Four of these hold a magnifier's 810 g glass lens up against its seat, each on a boss of the shell. Take the boss's face as z = 0, z upward, and x from its screw toward the lens's centre. The screw is a 2.9 mm thread-forming one. A 2.4 mm peg stands on the shell at x = -6, and a rib level with the boss runs out to x = -9. The lens's underside passes x = 14 at z = 1.2 and falls toward the centre at 17 degrees. A rubber pad, 4 by 8 mm and 3 mm thick, goes between and should be squeezed by 0.4 mm. An LED board lies 3.5 mm below the boss's face and may touch the part; a 6.4 mm hole in it clears the screw's head. Nothing should reach beyond x = 18, into the view. If one is lost, its neighbours carry about 4 N each. The need is 80,000 a year.

The part is a short lever: the screw pulls it up, its heel bears on the shell and its tip presses the pad on the glass. It has to stay stiff for years or the pad relaxes, so I mould it in glass-filled nylon, PA6-GF30.

It fills the 3.5 mm down to the LED board and is 9 mm wide. It runs from x = -9, on the rib, to x = 15.7. The top of the tip is cut at 17 degrees, parallel to the glass and 2.6 mm from it. The 3 mm pad is thus squeezed evenly by 0.4 mm. About 1.5 mm of nylon remains at the tip.

A 3.3 mm hole takes the screw. A 2.6 mm hole over the peg stops the retainer from turning as the screw is driven. At 4 N the stress beside the screw hole is only about 5 MPa. The squeezed pad presses harder, and all the time: with about 20 N if its rubber is of 60 Shore A, which makes about 24 MPa. Damp PA6-GF30 breaks at about 100 MPa, so the section still holds.

The part in FreeCAD (millimetres):

```python
"""Retainer."""

from math import asin, degrees, radians, sqrt, tan
import FreeCAD as App
import Part
from FreeCAD import Vector

LENS_CURVE, LENS_APEX, LENS_EDGE = 297, 1.5, 2
CLEAR_R = 87
LENS_LAP = 2
LENS_R = CLEAR_R + LENS_LAP
LENS_MID = LENS_APEX - LENS_CURVE + sqrt(LENS_CURVE**2 - LENS_R**2) - LENS_EDGE / 2
CLEAR_D = 3.3
CLIP_W, CLIP_T, CLIP_TIP, CLIP_HEEL, CLIP_R, CLIP_Z, CLIP_PEG_D, CLIP_PEG_AT = 9, 3.5, 15.7, 9, 101, -16, 2.4, 6
PAD_T = 3
PAD_SQUEEZE = 0.4


def pegs(points, diameter, start, end, draft=0.6):
    """Drafted round bosses or holes, narrowest at start."""
    height = end - start
    radius = diameter / 2
    return [
        Part.makeCone(radius, radius + height * tan(radians(draft)), height, Vector(x, y, start))
        for x, y in points
    ]


def drafted_block(x0, x1, y0, y1, start, end, corner=1, draft=1):
    """Block with rounded upright corners, widest at start."""
    height = end - start
    inset = height * tan(radians(draft))
    left, right = x0 + corner, x1 - corner
    front, back = y0 + corner, y1 - corner

    lengthwise = Part.Face(Part.makePolygon([
        Vector(x0, front, start),
        Vector(x1, front, start),
        Vector(x1 - inset, front, end),
        Vector(x0 + inset, front, end),
        Vector(x0, front, start),
    ])).extrude(Vector(0, back - front, 0))
    crosswise = Part.Face(Part.makePolygon([
        Vector(left, y0, start),
        Vector(left, y1, start),
        Vector(left, y1 - inset, end),
        Vector(left, y0 + inset, end),
        Vector(left, y0, start),
    ])).extrude(Vector(right - left, 0, 0))

    corners = []
    for x, y, angle in [(right, back, 0), (left, back, 90), (left, front, 180), (right, front, 270)]:
        centre = Vector(x, y, start)
        quarter = Part.makeCone(corner, corner - inset, height, centre, Vector(0, 0, 1), 90)
        quarter.rotate(centre, Vector(0, 0, 1), angle)
        corners.append(quarter)

    return lengthwise.multiFuse([crosswise] + corners).removeSplitter()


PAD_SEAT = (
    App.Placement(
        Vector(CLIP_R - CLEAR_R, 0, 2 * LENS_MID - LENS_APEX + LENS_CURVE - sqrt(LENS_CURVE**2 - CLEAR_R**2) - CLIP_Z),
        App.Rotation(Vector(0, 1, 0), degrees(asin(CLEAR_R / LENS_CURVE))),
    )
    * App.Placement(Vector(0, 0, PAD_SQUEEZE - PAD_T), App.Rotation())
)

above_seat = Part.makeBox(4 * CLIP_TIP, 4 * CLIP_TIP, 2 * CLIP_TIP, Vector(-2 * CLIP_TIP, -2 * CLIP_TIP, 0))
above_seat.Placement = PAD_SEAT

retainer = drafted_block(-CLIP_HEEL, CLIP_TIP, -CLIP_W / 2, CLIP_W / 2, -CLIP_T, 0)
retainer = retainer.cut(above_seat)
retainer = retainer.cut(pegs([(0, 0)], CLEAR_D, -CLIP_T, 0))
retainer = retainer.cut(pegs([(-CLIP_PEG_AT, 0)], CLIP_PEG_D + 0.2, -CLIP_T, 0))

result = retainer
Part.show(result)
```
